Requirements for the fixed half of a door latch on a laboratory dry cabinet. A tongue on the door slides sideways into it and pulls the door onto a soft seal.

- It stands on the front face of a strip 12 mm wide, which has two M4 threads 38 mm apart, one above the other on the strip's centreline. The door's edge passes 1.5 mm beside the strip.
- The tongue enters from the door's side, level with the midpoint between the threads. Its nose is 3.6 mm thick with a rounded end, 15.6 mm wide where it enters and 12.4 mm at the tip.
- When shut, the nose's outer face is 14.1 mm from the strip, and it bears 7 mm in from the strip's door-side edge.
- The nose arrives with the door not quite home, and must be guided in.
- The seal and the gas behind the door pull outwards on the tongue with up to 80 N.
- Visible, touched daily, wiped with diluted isopropanol.
- One per cabinet, 400 a year.

The tongue has to be held from outside, so the catch is a bridge on two legs, with a foot above and below for the screws. The window under it runs right down to the strip.

I cast it in brass by the lost-wax process and chrome it. That gives the rounded corners and the sloping lead-in without milling them from a block; only the two 4.5 mm screw holes are drilled.

The bridge's inner face is 14.17 mm out, 0.07 mm clear of the shut nose. On the door's side it opens by a further 1.6 mm over a 3 mm slope. The tongue rides down this slope and draws the door in, then bears on the flat 4 mm further on. The window is 20 mm wide, 2.2 mm more than the nose on each side, for a door that hangs a little high or low.

The bridge is 3.3 mm thick. Counting only the 9 mm behind the slope, and 80 N at mid-span: 80 x 20 / 4 / (9 x 3.3² / 6) = 24 MPa.

CAD program (OpenSCAD, mm):

```openscad
// Catch, lying on its back: the strip's front face is z = 0, with the origin midway between the threads.
// y runs up the strip, and the door is toward -x.

$fn = 96;

M4_CLEAR = 4.5;
LIP_T = 12;
CATCH_LIP_Y = [-7, 24];
DOOR_Y = -14;
NOSE = [60, -5.3];
NOSE_R = 1.8;
CATCH_H = 52;
CATCH_FOOT = 6;
CATCH_PITCH = 38;
BRIDGE_W = 25;
BRIDGE_T = 3.3;
CATCH_LEG = 2.5;
LEAD_L = 3;
LEAD_RISE = 1.6;
BRIDGE_IN = CATCH_LIP_Y[0] - (DOOR_Y + NOSE[1] - NOSE_R) + 0.07;
SIDE_R = 2;
eps = 0.01;

function about(size, middle = 0) = [middle - size / 2, middle + size / 2];

// A rectangle between two x and two y.
module outline(xs, ys, radius = 0) {
    offset(r = radius)
        translate([xs[0] + radius, ys[0] + radius])
            square([xs[1] - xs[0] - 2 * radius, ys[1] - ys[0] - 2 * radius]);
}

module catch_window(rise = 0) {
    outline(about(BRIDGE_W - 2 * CATCH_LEG), [-2, BRIDGE_IN + rise], 1);
}

// Runs on below the base, where the casting is cut off square.
module side() {
    difference() {
        offset(r = SIDE_R) offset(delta = -SIDE_R)      // outer corners
            offset(r = -SIDE_R) offset(delta = SIDE_R)  // inner corners
                union() {
                    outline(about(CATCH_H), [-CATCH_FOOT, CATCH_FOOT]);
                    outline(about(BRIDGE_W), [-CATCH_FOOT, BRIDGE_IN + BRIDGE_T]);
                }
        catch_window();
    }
}

// lead-in, on which the tongue draws the door shut
module lead_in() {
    translate([-LIP_T / 2, 0, 0])
        rotate([90, 0, 90])
            multmatrix([
                [1, 0, 0, 0],
                [0, 1, -LEAD_RISE / LEAD_L, 0],
                [0, 0, 1, 0],
                [0, 0, 0, 1]
            ])
                translate([0, 0, -eps])
                    linear_extrude(LEAD_L + 2 * eps)
                        catch_window(LEAD_RISE);
}

module catch_casting() {
    difference() {
        intersection() {
            rotate([90, 0, 90])
                linear_extrude(LIP_T + 2 * eps, center = true)
                    side();
            linear_extrude(CATCH_H)
                outline(about(LIP_T), about(CATCH_H), 3);
        }
        lead_in();
    }
}

difference() {
    catch_casting();
    for (y = about(CATCH_PITCH))
        translate([0, y, -eps])
            cylinder(d = M4_CLEAR, h = CATCH_FOOT + 2 * eps);
}
```
